A solvent trough rides out of a laboratory machine on a telescopic slide. This part joins trough, slide and hand.

Datum: slide centreline (X, right positive), trough front (Y, rearward), slide top (Z).
- Slide: 18 wide, from Y 24; M3 threads at (5.5, 44), (−5.5, 154), (5.5, 224).
- Trough: 44 wide, 245 long, 83 high, underside at Z 2. Two 4 mm pins under it, 4 long, at X −16, Y 38 and 230. It lifts straight out, but must not tip sideways off the drawn-out slide.
- A 20 N magnetic catch faces forward at X −30, Y 213, Z 13; its nose is 7 wide, 14 high. This part is its strike.
- Room: X 26 on the right, where an arm passes; Y −14 at the front.
- Fingers pull at the front against the catch.
- Xylene drips.
- 250 a year.

The strike has to be magnetic and the whole part sees xylene, so I choose ferritic stainless 430. One laser-cut 2 mm blank, deburred, bent and passivated, does all three jobs.

The floor lies on the slide under three countersunk M3 screws, flush so that the trough sits flat. One pin gets a round 4.2 mm hole and the other a slot 6 mm long, which takes up length errors.

At the front the sheet rises, steps forward and rises again as a lip. Fingers have 11 mm between lip and trough. Two cheeks fold back from the front wall, 0.8 mm off the trough's sides. They touch it 21 mm above its underside, after about 2° of tilt. The right one ends at X 24.8, 1.2 mm from the arm.

A 12 mm wide ear on the left turns up to meet the catch. Pulling 20 N at the top of the lip bends the wall at its reliefs: 20 × 42 / 25 mm³ = 34 MPa.

A laser-cut edge is sharp, and square corners on the lip would dig in just where the fingers hook in. So its two top corners are rounded to 3 mm, and the blank is deburred all round, on both faces, before bending.

The part in build123d (millimetres):

```python
"""Drawer pull, drawn where it sits in the machine: the brief's datum is at (330, 2, 133) here, with the axes the same way. Rides on the telescopic slide and carries the trough, which lifts off its two holes for cleaning. The ear on its left is the catch's strike, so its steel is magnetic."""

import math
from dataclasses import dataclass
from build123d import *

RIGHT = (1, 0, 0)
REAR = (0, 1, 0)
UP = (0, 0, 1)
CUT = Mode.SUBTRACT
HERE = Location()


def frame(origin, z_dir, x_dir=None):
    return Location(Plane(origin=origin, x_dir=x_dir, z_dir=z_dir))


def about(middle, size):
    return middle - size / 2, middle + size / 2


SHEET = 2
THIN = 1
BASE_Z = (22, 68)
BASE_TOP = BASE_Z[1]
STATION_PITCH = 65
LOAD_X, DISPENSE_X, COVERING_X, EXIT_X, RACK_X = (330 - STATION_PITCH * k for k in range(5))
CARRIAGE_TOP = 49
SPILL_Z = (BASE_TOP + CARRIAGE_TOP, 123.5)
CRADLE_SHEET = 3
CRADLE_Y = (26, 276)
CRADLE_Z = (SPILL_Z[0] + THIN, SPILL_Z[0] + THIN + CRADLE_SHEET)
TELESCOPE_H = 12
AT_TELESCOPE = Pos(LOAD_X, CRADLE_Y[0], CRADLE_Z[1])
DRAWER_W = 44
DRAWER_Y = (2, 247)
DRAWER_Z = (CRADLE_Z[1] + TELESCOPE_H + SHEET, 218)
PULL_Y = (-9, DRAWER_Y[0] - 1)
PULL_Z = (163, 181)
PULL_CHEEK_END, PULL_CHEEK_Z, PULL_CHEEK_PLAY = 16, (140, 156), 0.8  # the trough's front stands between two cheeks, so that it cannot tip off the drawn-out drawer
LATCH_X, LATCH_Y, LATCH_Z, LATCH_W, LATCH_EAR = 300, 215, 146, 14, 18  # the drawer's catch draws it home
DRAWER_PINS = [(LOAD_X - 16, y) for y in (40, 232)]  # both on one side, so that the trough seats only with its drain to the rear
PLANES = {"x": (Plane.YZ, RIGHT), "y": (Plane.XZ, REAR), "z": (Plane.XY, UP)}  # sketches are in (y, z), (x, z) and (x, y)


def pull(sketch, axis, span, mode, at):
    plane, way = PLANES[axis]
    placed = at * Pos(Vector(way) * span[0]) * Location(plane) * sketch
    extrude(placed, amount=span[1] - span[0], dir=(at * Pos(way)).position - at.position, mode=mode)


def outline(corners):
    """A polygon; a third number rounds its corner."""
    with BuildSketch() as sketch:
        Polygon(*(c[:2] for c in corners), align=None)
        for u, v, radius in (c for c in corners if len(c) > 2 and c[2]):
            fillet(sketch.vertices().sort_by_distance((u, v))[0], radius)
    return sketch.sketch


def prism(axis, span, corners, mode=Mode.ADD, at=HERE):
    pull(outline(corners), axis, span, mode, at)


def block(x, y, z, r=0, axis="z", mode=Mode.ADD, at=HERE):
    """A box, its edges along the axis rounded by r."""
    u, v, span = {"x": (y, z, x), "y": (x, z, y), "z": (x, y, z)}[axis]
    prism(axis, span, [(u[0], v[0], r), (u[1], v[0], r), (u[1], v[1], r), (u[0], v[1], r)], mode, at)


def pads(axis, span, centres, size, r=0, mode=Mode.ADD, at=HERE):
    """A pattern of like rectangles."""
    with BuildSketch() as sketch:
        with Locations(*centres):
            RectangleRounded(*size, r) if r else Rectangle(*size)
    pull(sketch.sketch, axis, span, mode, at)


def rods(axis, span, centres, d, mode=Mode.ADD, at=HERE):
    with BuildSketch() as sketch:
        with Locations(*centres):
            Circle(d / 2)
    pull(sketch.sketch, axis, span, mode, at)


def holes(axis, span, centres, d, at=HERE):
    rods(axis, span, centres, d, CUT, at)


def turned(profile, mode=Mode.ADD, at=HERE):
    """A profile of (diameter, z) revolved about Z."""
    section = at * Location(Plane.XZ) * outline([(d / 2, *rest) for d, *rest in profile])
    revolve(section, build_axis(at), mode=mode)


def build_axis(at):
    return Axis(at.position, (at * Pos(UP)).position - at.position)


def folded(axis, span, path, t=SHEET, r=None, at=HERE):
    """Sheet bent along a path, with inside radius r; the metal lies to the left of the path, or to the right if t is negative."""
    r, points = r or abs(t), [Vector(p) for p in path]
    ways = [(b - a).normalized() for a, b in zip(points, points[1:])]
    near, far = [], []
    for point, before, after in zip(points, ways[:1] + ways, ways + ways[-1:]):
        turn = before.cross(after).Z * t
        moved = point + Vector(UP).cross(before + after) * (t / (1 + before.dot(after)))
        radii = (0, 0) if abs(turn) < 1e-9 else (r + abs(t), r) if turn > 0 else (r, r + abs(t))
        near.append((point.X, point.Y, radii[0]))
        far.append((moved.X, moved.Y, radii[1]))
    prism(axis, span, near + far[::-1], at=at)


PITCH = {2.5: 0.45, 3: 0.5, 4: 0.7, 5: 0.8, 6: 1, 8: 1.25}
CLEARANCE = {2.5: 2.9, 2.9: 3.4, 3: 3.4, 4: 4.5, 5: 5.5, 6: 6.6}
CLINCH = {3: (4.2, 6.3, 1.5), 4: (5.4, 7.9, 2)}  # shank, body and height of the nut


@dataclass
class Screws:
    """Like screws. heads: where they bear; way: where the driver comes from; grip: what they pass before the thread."""
    kind: str
    d: float
    length: float
    way: tuple
    heads: list
    grip: float = 0

    @property
    def name(self):
        return f"{self.kind} screw {'' if self.kind == 'Tapping' else 'M'}{self.d:g}x{self.length:g}"

    @property
    def places(self):
        return [frame(head, self.way) for head in self.heads]

    def moved(self, *places):
        way = (places[0] * Pos(self.way)).position - places[0].position
        return Screws(self.kind, self.d, self.length, tuple(way), [tuple((p * Pos(h)).position) for p in places for h in self.heads], self.grip)

    def cut(self, profile):
        with BuildPart() as tool:
            turned([(0, profile[0][1]), *profile, (0, profile[-1][1])])
        add([place * tool.part.solid() for place in self.places], mode=CUT)

    def clear(self, counterbore=0):
        """Clearance holes through the grip, countersunk or counterbored for the head."""
        hole, head = CLEARANCE[self.d], 2.24 * self.d
        if self.kind == "Sunk":
            self.cut([(head, 0), (hole, (hole - head) / 2), (hole, -self.grip)])
        elif counterbore:
            self.cut([(2 * self.d + 0.5, counterbore), (2 * self.d + 0.5, 0), (hole, 0), (hole, -self.grip)])
        else:
            self.cut([(hole, 0.2), (hole, -self.grip)])

    def tap(self, depth=None):
        """Tapped holes: so deep, or blind with room for the tap past the screw's tip."""
        end = self.grip + depth if depth else self.length + math.ceil(4 * PITCH[self.d])
        self.cut([(self.d, -self.grip), (self.d, -end)])

    def clinch(self, t=SHEET):
        """Holes for the clinch nuts that carry the thread in thin sheet."""
        shank = CLINCH[self.d][0]
        self.cut([(shank, -self.grip), (shank, -self.grip - t)])

    def threads(self, depth):
        """The tapped holes that a bought unit has for these screws."""
        return [{"male": False, "d": self.d, "pitch": PITCH[self.d], "from": list(Vector(h) - Vector(self.way) * self.grip),
                 "to": list(Vector(h) - Vector(self.way) * (self.grip + depth))} for h in self.heads]


PULL_SCREWS = Screws("Sunk", 3, 6, UP, [(x, y, TELESCOPE_H + SHEET) for x, y in ((5.5, 20), (-5.5, 130), (5.5, 200))], SHEET)

with BuildPart() as pull_:
    (y0, y1), top = PULL_Y, DRAWER_Z[0]
    folded("x", about(LOAD_X, DRAWER_W), [(DRAWER_Y[1], top), (y1, top), (y1, PULL_Z[0]), (y0, PULL_Z[0]), (y0, PULL_Z[1])])  # the fingers hook in behind its lip
    fillet(pull_.edges().filter_by(Axis.Y).filter_by_position(Axis.Z, PULL_Z[1] - THIN, PULL_Z[1] + THIN), 3)  # the lip's top corners; the blank is deburred on both faces before bending
    wall, (x0, x1) = (y1 - SHEET, y1), about(LOAD_X, DRAWER_W + 2 * PULL_CHEEK_PLAY)
    block((x0, x1), wall, PULL_CHEEK_Z, mode=CUT)
    folded("z", PULL_CHEEK_Z, [(x0, PULL_CHEEK_END), (x0, y1), (x1, y1), (x1, PULL_CHEEK_END)], -SHEET)
    fillet(pull_.edges().filter_by(Axis.X).filter_by_position(Axis.Y, PULL_CHEEK_END - THIN, PULL_CHEEK_END + THIN), 3)
    reliefs = [(x, z) for x in (x0, x1) for z in (PULL_CHEEK_Z[0] - SHEET / 2, PULL_CHEEK_Z[1] + SHEET / 2)]
    pads("y", wall, reliefs, (4 * SHEET, SHEET), 0.9, CUT)
    ear, y = about(LATCH_X, LATCH_W - SHEET), LATCH_Y - SHEET
    block((ear[0], LOAD_X), (y - LATCH_EAR, y - 2 * SHEET), (top - SHEET, top))
    folded("x", ear, [(y - LATCH_EAR, top), (y, top), (y, LATCH_Z + 8)], -SHEET)
    holes("z", (top - SHEET, top), DRAWER_PINS[:1], 4.2)
    pads("z", (top - SHEET, top), DRAWER_PINS[1:], (4.2, 6), 2, CUT)
    PULL_SCREWS.moved(AT_TELESCOPE).clear()

result = pull_.part
```
